One shaft joins rotor, brake and fan of a 2.2 kW, 1,430 rpm motor to a gearbox with a Ø28 x 60 mm bore and an 8 x 7 x 50 mm key. Measured backward from the flange face, where that bore ends, it carries Ø30 x 16 mm bearings from 15 and 233 mm, the rear one held both ways; a rotor core bored Ø38 from 106 to 211 mm; a brake hub of Ø25 x 30 mm from 261.5 mm with an 8 x 7 x 28 mm key; a fan of Ø20 x 24 mm from 364 mm with a 6 x 6 x 18 mm key; and lip seals, fitted over its ends, on Ø30 at 6 and 256 mm and on Ø24 at 325 mm. It must end before the cowl at 405 mm and bear 1,000 N across the middle of the gearbox end and 30 Nm of braking; 4,000 a year.

Everything on this shaft slides on from one end or the other, so the diameters fall both ways from the rotor seat: 36, 30 and 28 mm to the front, 36, 30, 25, 24 and 20 mm to the rear. It is turned from C45, with the seats ground.

The side load bends it most at the middle of the front bearing, 53 mm from the load: 32 × 1,000 × 53 / (π × 30³) = 20 MPa. That is little for C45, so the neighbours' bores set the diameters.

The rotor seat is Ø38.05, 0.05 mm over the core's bore, for a shrink fit. The Ø36 lengths beside it let the core pass and give the bearings 3 mm shoulders. Circlip grooves hold the rear bearing, hub and fan against their shoulders. Where a seal has to climb a step, the chamfer is 2.2 to 2.5 mm long, so its lip rides up uncut. The keyways have round ends, and the gearbox end has an M10 thread.

CAD program (build123d, mm):

```python
"""Shaft."""

from build123d import *

BEARING_BORE = 30
BEARING_W = 16
FRONT_BEARING_X = 15
REAR_BEARING_X = 233
CORE_X = 106
CORE_L = 105
ROTOR_BORE = 38
ROTOR_FIT = 0.05
SHAFT_D = 28
SHAFT_L = 60
END_SINK = 12
KEY_PRESS = 0.02  # keyways P9
END_TAP, END_DRILL, SHOULDER_D, TAIL_D, SHAFT_END_X = 22, 28, 36, 24, 393
HUB_X = 261.5
HUB_L = 30
HUB_BORE = 25
HUB_FIT = 0.02
FAN_X = 364
FAN_HUB_L = 24
FAN_BORE = 20
FAN_FIT = 0.02
KEYS = {  # middle, shaft diameter, length, width, height, depth in the shaft
    "output": (-SHAFT_L / 2, SHAFT_D, 50, 8, 7, 4),
    "hub": (HUB_X + HUB_L / 2, HUB_BORE, 28, 8, 7, 4),
    "fan": (FAN_X + FAN_HUB_L / 2, FAN_BORE, 18, 6, 6, 3.5),
}
CLIPS = {  # start and diameter of the groove, thickness of the clip
    "bearing": (REAR_BEARING_X + BEARING_W, 28.6, 1.5),
    "hub": (HUB_X + HUB_L, 23.9, 1.2),
    "fan": (FAN_X + FAN_HUB_L, 19, 1.2),
}
DOWN = (Align.CENTER, Align.CENTER, Align.MAX)


def outline(*corners):
    """A closed outline through corners (u, v) or (u, v, radius)."""
    with BuildSketch() as sketch:
        with BuildLine():
            Polyline(*[corner[:2] for corner in corners], close=True)
        make_face()
        for u, v, radius in (corner for corner in corners if len(corner) == 3):
            fillet(sketch.vertices().sort_by_distance((u, v))[0], radius)
    return sketch.sketch


def turned(*corners, mode=Mode.ADD):
    """Revolves an outline of (r, z) about z."""
    revolve(Plane.XZ * outline(*corners), Axis.Z, mode=mode)


def ring(outer, bore, start, end, mode=Mode.ADD):
    turned((bore / 2, start), (outer / 2, start), (outer / 2, end), (bore / 2, end), mode=mode)


def tapped(d, pitch, depth, drilled):
    """Blind tapped holes at the current locations."""
    Cylinder(d / 2, depth, align=DOWN, mode=Mode.SUBTRACT)
    Cylinder((d - pitch) / 2, drilled, align=DOWN, mode=Mode.SUBTRACT)


def radial(angle, r, z, aside=0):
    """A plane that faces away from the axis; its x runs along the axis."""
    return Plane(Vector(r, aside, z).rotate(Axis.Z, angle), x_dir=(0, 0, 1), z_dir=Vector(1, 0, 0).rotate(Axis.Z, angle))


SHAFT_STEPS = [  # diameter, and the station at which it ends; the bearing seats are k5
    (SHAFT_D, 0), (BEARING_BORE + 0.01, FRONT_BEARING_X + BEARING_W), (SHOULDER_D, CORE_X - 2), (ROTOR_BORE + ROTOR_FIT, CORE_X + CORE_L + 2),
    (SHOULDER_D, REAR_BEARING_X), (BEARING_BORE + 0.01, HUB_X), (HUB_BORE + HUB_FIT, HUB_X + HUB_L + 5), (TAIL_D, FAN_X), (FAN_BORE + FAN_FIT, SHAFT_END_X)]
EDGE_BREAK = (0.4, 0.4)  # depth and length
SHAFT_EDGES = {-SHAFT_L: (1, 1), 0: (0.9, 2.2), HUB_X: (1.3, 2.5), FAN_X: (1, 2.5), SHAFT_END_X: (1, 1)}  # seal lips ride up the long ones


def shaft_profile():
    """(r, z) along the shaft; each step is chamfered."""
    points, steps = [], [(SHAFT_D - 2, -SHAFT_L), *SHAFT_STEPS, (FAN_BORE - 2, None)]
    for (before, z), (after, _) in zip(steps, steps[1:]):
        depth, length = SHAFT_EDGES.get(z, EDGE_BREAK)
        small, large, way = min(before, after) / 2, max(before, after) / 2, 1 if after > before else -1
        corner = [(large - depth, z), (large, z + way * length)]
        points += ([(small, z)] * (-SHAFT_L < z < SHAFT_END_X) + corner)[::way]
    return points


with BuildPart() as part:
    turned((0, -SHAFT_L), *shaft_profile(), (0, SHAFT_END_X))
    for z, d, thick in CLIPS.values():
        ring(ROTOR_BORE, d, z, z + thick + 0.1, Mode.SUBTRACT)
    for z, d, length, width, height, depth in KEYS.values():
        with BuildSketch(radial(90, d / 2 - depth, z)):
            SlotOverall(length, width - KEY_PRESS)
        extrude(amount=height, mode=Mode.SUBTRACT)
    with Locations(Pos(0, 0, -SHAFT_L) * Rot(180, 0, 0)):  # DIN 332 M10
        tapped(10, 1.5, END_TAP, END_DRILL)
        Cone(0, END_SINK / 2, END_SINK / 2, align=DOWN, mode=Mode.SUBTRACT)

result = part.part
```
